Cables pass through three of the arm's joints, inside reducer inputs that spin at up to 3,600 rpm. They mustn't touch. Design one liner for all three places, 120 a year.

Datum is the reducer's output face, which turns with the link. Below it, the smallest spinning bore is Ø29; the deepest stack, reducer plus pulley, ends 73.5 mm down. Above it lies the link: a recess Ø48 × 2 deep, then a Ø28 hole through a further 7 mm. The liner turns with the link and must not work loose or drop out. The bundle needs 24 mm clear and slides a little on each turn, in grease.

The liner has to be thin, slippery and quiet against moving leads. Acetal is all three and turns well from bar; a mould isn't worth having for 120 pieces.

Between the 24 mm bundle and the 29 mm bore there are 2.5 mm a side. I give 1.5 mm to the wall, so the tube is Ø27 outside, and 1 mm to the gap that keeps it off the spinning input. It reaches 75 mm down, 1.5 mm past the deepest pulley, so the leads leave it clear of the spinning bore's edge.

It is held at one end only. A neck of Ø28.08 presses into the link's Ø28 hole. Below it a flange, Ø47.6 × 1.9 mm, lies in the recess and is trapped by the reducer's output face, so the tube can't drop even if the press fit relaxes. The 0.1 mm left over in depth means the flange never holds the link off its seat. Both mouths are chamfered 0.8 mm inside, where the leads bend away. The lower one needs it most: at the elbow the leads bend and slide over it on every turn, and a sharp edge would chafe them. With the 0.5 mm chamfer outside, that leaves 0.2 mm of the 1.5 mm wall flat.

CAD program (OpenSCAD, mm):

```openscad
// Cable tube.

$fn = 96;

LEAD = 0.5;  // lead-in chamfer of seats and spigots
LINK_WALL = 9;
TUBE_D = 27;
TUBE_BORE = 24;
TUBE_LENGTH = 75;
TUBE_NECK = 28;
TUBE_FLANGE = 48;
TUBE_SEAT = 2;
TIGHT = 0.08;  // interference of the neck in the link's hole, on the diameter

// Lines a spinning bore. Its neck is pressed into the link, and its flange comes to lie on the reducer's output at z = 0.
module cable_tube(d, bore, length, neck, wall, flange) {
    neck_r = (neck + TIGHT) / 2;
    flange_r = flange / 2 - 0.2;
    flange_t = TUBE_SEAT - 0.1;

    rotate_extrude()
        polygon([
            [bore / 2, wall - 0.8],
            [bore / 2, 0.8 - length],
            [bore / 2 + 0.8, -length],
            [d / 2 - LEAD, -length],
            [d / 2, LEAD - length],
            [d / 2, 0],
            [flange_r, 0],
            [flange_r, flange_t],
            [neck_r, flange_t],
            [neck_r, wall - LEAD],
            [neck_r - LEAD, wall],
            [bore / 2 + 0.8, wall]
        ]);
}

cable_tube(TUBE_D, TUBE_BORE, TUBE_LENGTH, TUBE_NECK, LINK_WALL + 1, TUBE_FLANGE);
```
